An 8 mm stainless brush axle on a pool robot, held near its ends 320 mm apart, must be steadied in the middle, in the narrow gap between two rotating brush halves. Heights are from the tips of the tracks' ribs, y from the robot's centre, x across it. The axle lies at y = 186.9, z = 43.6. The chassis offers a flat underside at z = 18 that ends at y = 139, with two holes for ST4.2 screws at x = ±8.5, y = 127. The brushes' hubs begin at x = ±1.8, and nothing may hang below z = 8. A jam at both halves brings about 37 N to the middle of the axle, in any direction. The place is under water and sandy. Each robot has one at the nose and one at the tail, so 40,000 a year.

The gap of 3.6 mm decides the shape: a 3 mm blade, with 0.3 mm left on each side. The hubs may rub on it, so it is acetal. It is moulded with its parting in the middle of the blade, and a slide cores the screw holes.

The blade leaves the foot below the chassis, rises behind its wall and ends in an 18 mm eye. The 7.94 mm hole grips the axle lightly. The foot is 3 mm thick and spreads 14 mm to each side, for one screw on each.

The weakest section is the 8 mm deep neck just behind the foot. The full 37 N, in the worst direction at 60 mm, would give 2,220/32 = 69 MPa there, about acetal's yield. But the axle alone resists with 48EI/L³, over 50 N per millimetre, so it takes most of the load and the blade only steadies it. The lowest edge is at z = 10.

CAD program (FreeCAD, mm):

```python
"""Centre support. Drawn with x along the robot and z across it.."""

import math
import FreeCAD as App
import Part
from FreeCAD import Vector

WALL = 3
CLEAR = 4.5
AXLE_Y, AXLE_Z = 156, 73.5
MODULE = 2
RING_TEETH = 60
PINION_TEETH = 17
MESH = MODULE * (RING_TEETH - PINION_TEETH) / 2
BRUSH_DIP = 44  # degrees below the wheel's axle: the fins reach 2 below the tracks' ribs, and the floor bends them
BRUSH_Y = AXLE_Y + MESH * math.cos(math.radians(BRUSH_DIP))
BRUSH_Z = AXLE_Z - MESH * math.sin(math.radians(BRUSH_DIP))
ROD_D = 8
FLOOR_Z = 18
TUB_Y = 139
SUPPORT_Y, SUPPORT_SCREWS = 127, (-8.5, 8.5)
SIDES = (1, -1)  # left, right


def lean(length, degrees):
    return length * math.tan(math.radians(degrees))


def polar(r, degrees, at=(0, 0)):
    return at[0] + r * math.cos(math.radians(degrees)), at[1] + r * math.sin(math.radians(degrees))


def hole(d, z0, z1, at=(0, 0)):
    return Part.makeCylinder(d / 2, z1 - z0, Vector(*at, z0))


def outline(points, z):
    return Part.makePolygon([Vector(x, y, z) for x, y in points + points[:1]])


def oblong(length, width, z, at=(0, 0)):
    return outline([(at[0] + s * length / 2, at[1] + t * width / 2) for s, t in ((1, 1), (-1, 1), (-1, -1), (1, -1))], z)


def prism(points, z0, z1):
    return Part.Face(outline(points, z0)).extrude(Vector(0, 0, z1 - z0))


def pad(length, width, z0, z1, at, draft):
    """A block, length x width at z0, that narrows toward z1."""
    less = lean(abs(z1 - z0), draft)
    return Part.makeLoft([oblong(length, width, z0, at), oblong(length - 2 * less, width - 2 * less, z1, at)], True, True)


at, foot = (BRUSH_Y, BRUSH_Z), FLOOR_Z - WALL
support = prism([(SUPPORT_Y - 8, FLOOR_Z), (SUPPORT_Y - 8, 10), (TUB_Y + 8, 10), polar(8.9, -50, at), polar(8.9, 130, at), (TUB_Y + 3, 30), (TUB_Y + 2, FLOOR_Z)], -1.5, 1.5)
support = support.fuse(hole(18, -1.5, 1.5, at)).removeSplitter()
for s in SIDES:
    support = support.fuse(pad(16, WALL, 0, s * 14, (SUPPORT_Y, FLOOR_Z - WALL / 2), 0.55)).removeSplitter()
support = support.cut(hole(ROD_D - 0.06, -2, 2, at))
for z in SUPPORT_SCREWS:
    support = support.cut(Part.makeCylinder(CLEAR / 2, WALL + 2, Vector(SUPPORT_Y, foot - 1, z), Vector(0, 1, 0)))

result = support.removeSplitter()
Part.show(result)
```
